In a small wheeled robot this bracket holds a gearmotor against turning and backs up the wheel's bearing housing; 150 are needed a year. Taking the axle where it crosses the bracket's front face as datum, the housing lies against that face with an 8.97 mm spigot, 1.8 mm long, and M3 screws arrive from the front at (±17.5, 9) and at one or both of (±6.5, 22); the robot's floor is 13 mm below, with M3 screws from underneath at ±17 mm, 12 mm behind the face. The motor hangs behind on two shoulder screws, 4 mm across and 2.5 mm long, 8.5 mm either side of the axle in 4 x 1 mm O-rings, and must keep 0.5 mm of float along the axle; it gives 0.12 N m, at most 0.33, while the wheel pushes up with 70 N, 37.5 mm ahead of the face, and there is room for 24 mm to either side.

One bent sheet can reach both wall and floor. I use 2 mm 5052-H32, which folds over a 2 mm radius without cracking and leaves the 2.5 mm shoulders their 0.5 mm of float.

The face is 46 mm wide. Two feet, each 12 mm wide, fold back in one stroke and stand on the floor. The wall and floor screws come from outside, and no hand reaches their nuts, so the 4.2 mm holes take clinch nuts.

The spigot's hole is reamed to 9 H7. The ring holes are 5.7 mm: round a 4 mm shoulder that leaves 0.85 mm for a 1 mm cord, a squeeze of 15 percent. Their mouths open to 6.1 mm so that the rings slip in. I cut these holes under size and finish them in one jig after folding, so that they agree with each other.

The motor's peak puts 0.33 / 0.017 = 19 N on each ring. The wheel's moment is 70 x 37.5 = 2.6 N m, about 75 N over the 35 mm from floor to upper screws.

The part in CadQuery (millimetres):

```python
"""Motor bracket. About the axle; z = 0 lies against the bearing housing, and the two feet stand on the floor."""

import math

import cadquery as cq

BELLY = 14.5
FLOOR_T = 2.5
FLOOR = BELLY + FLOOR_T
SHEET = 2  # thickness of the aluminium sheet
WHEEL_R = 30
SPIGOT_D = 9
MOUNT_HOLE = 5.7
MOUNT_MOUTH = 6.1
MOTOR_SCREW_R = 8.5
BRACKET_HALF, BRACKET_TOP, BRACKET_LOW, BRACKET_CUT = 23, 28, -8, 11
FOOT_W, FOOT_L, FOOT_HOLE, BEND_R, CLINCH_HOLE = 12, 18, 12, 2, 4.2
FOOT_X, FOOT_Y = BRACKET_HALF - FOOT_W / 2, FLOOR - WHEEL_R
FOOT_BEND_Y = FOOT_Y + SHEET + BEND_R
WALL_NUTS = [(-17.5, 9), (17.5, 9), (-6.5, 22), (6.5, 22)]

half = [
    (BRACKET_HALF - FOOT_W, BRACKET_LOW),
    (BRACKET_HALF - FOOT_W, FOOT_BEND_Y),
    (BRACKET_HALF, FOOT_BEND_Y),
    (BRACKET_HALF, BRACKET_TOP - BRACKET_CUT),
    (BRACKET_HALF - BRACKET_CUT, BRACKET_TOP),
]

bracket = (
    cq.Workplane("XY")
    .polyline(half + [(-x, y) for x, y in reversed(half)])
    .close()
    .extrude(-SHEET)
    .edges("|Z")
    .filter(lambda e: e.Center().y > 0)
    .fillet(BEND_R)
)
bracket = (
    bracket.copyWorkplane(cq.Workplane("XY"))
    .pushPoints([(0, 0)])
    .hole(SPIGOT_D)  # 9 H7 for the housing's spigot
    .rarray(2 * MOTOR_SCREW_R, 1, 2, 1)  # for the motor's rubber rings
    .cskHole(MOUNT_HOLE, MOUNT_MOUTH, 90)
    .pushPoints(WALL_NUTS)
    .hole(CLINCH_HOLE)
)

bend_z = -SHEET - BEND_R
outer = (SHEET + BEND_R) * math.sqrt(0.5)
inner = BEND_R * math.sqrt(0.5)
for side in (-1, 1):
    foot = (
        cq.Workplane("YZ", origin=(side * FOOT_X, 0, 0))
        .moveTo(FOOT_BEND_Y, 0)
        .threePointArc((FOOT_BEND_Y - outer, bend_z + outer), (FOOT_Y, bend_z))
        .lineTo(FOOT_Y, -FOOT_L)
        .lineTo(FOOT_Y + SHEET, -FOOT_L)
        .lineTo(FOOT_Y + SHEET, bend_z)
        .threePointArc((FOOT_BEND_Y - inner, bend_z + inner), (FOOT_BEND_Y, -SHEET))
        .close()
        .extrude(FOOT_W / 2, both=True)
    )
    bracket = bracket.union(foot)

clinch_holes = (
    cq.Workplane("XZ", origin=(0, FOOT_Y, 0))
    .pushPoints([(-FOOT_X, -FOOT_HOLE), (FOOT_X, -FOOT_HOLE)])
    .circle(CLINCH_HOLE / 2)
    .extrude(-SHEET)
)

result = bracket.cut(clinch_holes)
```
